Behind the control panel of a laboratory chiller, a front plate fills the space between two posts and carries the panel's bezel against key presses of about 3 N. From the control panel's middle, the posts' inner faces are at x = ±104; a seating flange lies 15 mm behind the front plane, with M3 screws from behind at (±90, −103) and (±90, 47). A removable panel ends below at −137.5 and the top's skirt above at +77, 3 mm ahead of the front plane; the bezel is fixed by 2.2 mm screws at (±66.3, ±30), and a board of 112 × 78 mm is screwed to the bezel's bosses from the rear, 3.5 mm behind the front plane, so that bosses, display and keys reach through the plate. The plate is wiped with 70% ethanol, and 1,500 a year are needed.

I fold this from 1 mm DC01 steel, laser-cut and powder-coated. The plate is 207 mm wide, which leaves 0.5 mm to each post, and it ends 1 mm above the removable panel.

Flanges 15 mm deep on both sides and along the foot reach back to the seating flange, so the face lies in the front plane and is stiff under the keys. The face has no holes at the four M3 positions; threaded bushes welded on behind take those screws.

The cut-out is 118 × 84 mm, 3 mm beyond the board's outline all round, and bosses, display and keys pass it with over 5 mm to spare. It leaves 7.3 mm of sheet between its edge and the middle of the bezel's 2.7 mm screw holes. Above a crease 65 mm over the panel's middle, a strip leans back at 45° and ends at the level of the skirt's lower edge.

CAD program (CadQuery, mm):

```python
"""Fascia."""

import math

import cadquery as cq

WIDTH = 250
SPLIT = 356
SKIN = 1
POST, RECESS = 21, 15
FASCIA_CREASE, PANEL_GAP = 558, 0.5
FINE_CLEAR = 2.7
PANEL_Z = 493
BEZEL_SCREWS = [(u, v) for u in (-66.3, 66.3) for v in (-30, 30)]
PANEL_CUTOUT = (118, 84)


def flange(length, leg, t=SKIN, angle=90):
    """A bend and its leg, rising from an edge that lies along x."""
    a = math.radians(angle)

    def bend(r, turn, run=0):
        return (
            r * math.sin(turn) + run * math.cos(a),
            2 * t - r * math.cos(turn) + run * math.sin(a),
        )

    return (
        cq.Workplane("YZ")
        .moveTo(0, 0)
        .threePointArc(bend(2 * t, a / 2), bend(2 * t, a))
        .lineTo(*bend(2 * t, a, leg))
        .lineTo(*bend(t, a, leg))
        .lineTo(*bend(t, a))
        .threePointArc(bend(t, a / 2), (0, t))
        .close()
        .extrude(length / 2, both=True)
    )


def tray(w, d, h, t=SKIN, sides=(0, 90, 180, 270)):
    part = cq.Workplane().box(w - 4 * t, d - 4 * t, t, centered=(True, True, False))
    for turn in sides:
        length, reach = (d, w) if turn % 180 else (w, d)
        side = flange(length - 4 * t, h - 2 * t, t).translate((0, reach / 2 - 2 * t, 0))
        part = part.union(side.rotate((0, 0, 0), (0, 0, 1), turn))
    return part


width, foot, crease = WIDTH - 2 * (POST + PANEL_GAP), SPLIT + PANEL_GAP - PANEL_Z, FASCIA_CREASE - PANEL_Z
cutout = cq.Workplane().box(*PANEL_CUTOUT, 2 * SKIN).edges("|Z").fillet(3)
screws = cq.Workplane().pushPoints(BEZEL_SCREWS).circle(FINE_CLEAR / 2).extrude(SKIN)

fascia = (
    tray(width, crease + 2 * SKIN - foot, RECESS, sides=(90, 180, 270))
    .translate((0, (foot + crease) / 2 + SKIN, 0))
    .union(flange(width - 4 * SKIN, 16, angle=45).translate((0, crease, 0)))
    .cut(cutout)
    .cut(screws)
)

result = fascia
```
